This is the body of a small scooter's headlight: it throws the light forward and holds the lamp together. z is the beam, with z = 0 on the seat in the scooter's shell; mm.
- Shell: hole Ø22.06, with a round recess Ø25.2 in front of the seat; the lamp goes in from the front and is glued
- Lens: Ø21.5, 1.2 thick at its rim, back face at z 0.8, glued
- LED: 0.3 W on a round aluminium plate Ø18.9, 1.6 thick, front face at z −8; its dome is Ø5.6. It goes in from behind.
- It should look bright from outside
- Rain and sun in front
- 10,000 a year

One piece has to reflect, seat the lens and centre the LED. ABS moulds such thin rings well and takes chrome plating, which gives both the mirror and the bright bezel.

The bowl is a cone from Ø18.8 at the lens to Ø6.4 at the LED, so the Ø5.6 dome looks through with 0.4 mm all round. The bowl's back ends in a narrow ring at z −8, on which the LED's plate stops. A skirt of Ø19.2 at its mouth guides the plate and runs on to z −11, past its back, which leaves a rim for glue.

In front, a flange of Ø24 lies on the shell's seat. Its recess, Ø21.7, takes the lens with its rim flush. The flange is gated at its edge, and the 0.6 mm gap to the shell's recess gives the gate's vestige room. Walls are about 0.8 to 1.5 mm, but where bowl, skirt and flange meet, the plastic is thicker, and a sink can show there under the chrome. With a groove between bowl and skirt that ended at z −1.4, it would be 2.2 mm thick. So the groove runs up to z −0.6, which leaves 1.7 mm, little more than the skirt's 1.5 mm.

The sizes here are as moulded, and the fits leave room for the plating, which adds about 0.03 to 0.04 mm to each face. A skirt of Ø22 outside at the flange would grow to about Ø22.07 and jam in the shell's Ø22.06, so it is moulded at Ø21.9 and grows to about Ø21.97. With the lens's recess and the skirt's bore 0.1 mm smaller in diameter, the lens and the LED's plate would keep only some 0.03 mm on the diameter; as they are, they keep about 0.13 mm.

CAD program (FreeCAD, mm):

```python
"""Reflector. The headlight's body; its own z is the beam."""

import FreeCAD as App
import Part
from FreeCAD import Vector

LAMP_D = 24

r = LAMP_D / 2
# as moulded: the fits to shell, lens and LED have 0.1 more on the diameter for the plating
points = [(r, 0), (r - 0.1, 2), (r - 1.15, 2), (r - 1.15, 0.8), (9.4, 0.8), (3.2, -6.6), (3.2, -8), (4, -8), (9.45, -0.6), (9.6, -11), (r - 1.17, -11), (r - 1.05, 0)]
profile = Part.Face(Part.makePolygon([Vector(x, 0, z) for x, z in points + points[:1]]))
reflector = profile.revolve(Vector(0, 0, 0), Vector(0, 0, 1), 360)

result = reflector
Part.show(result)
```
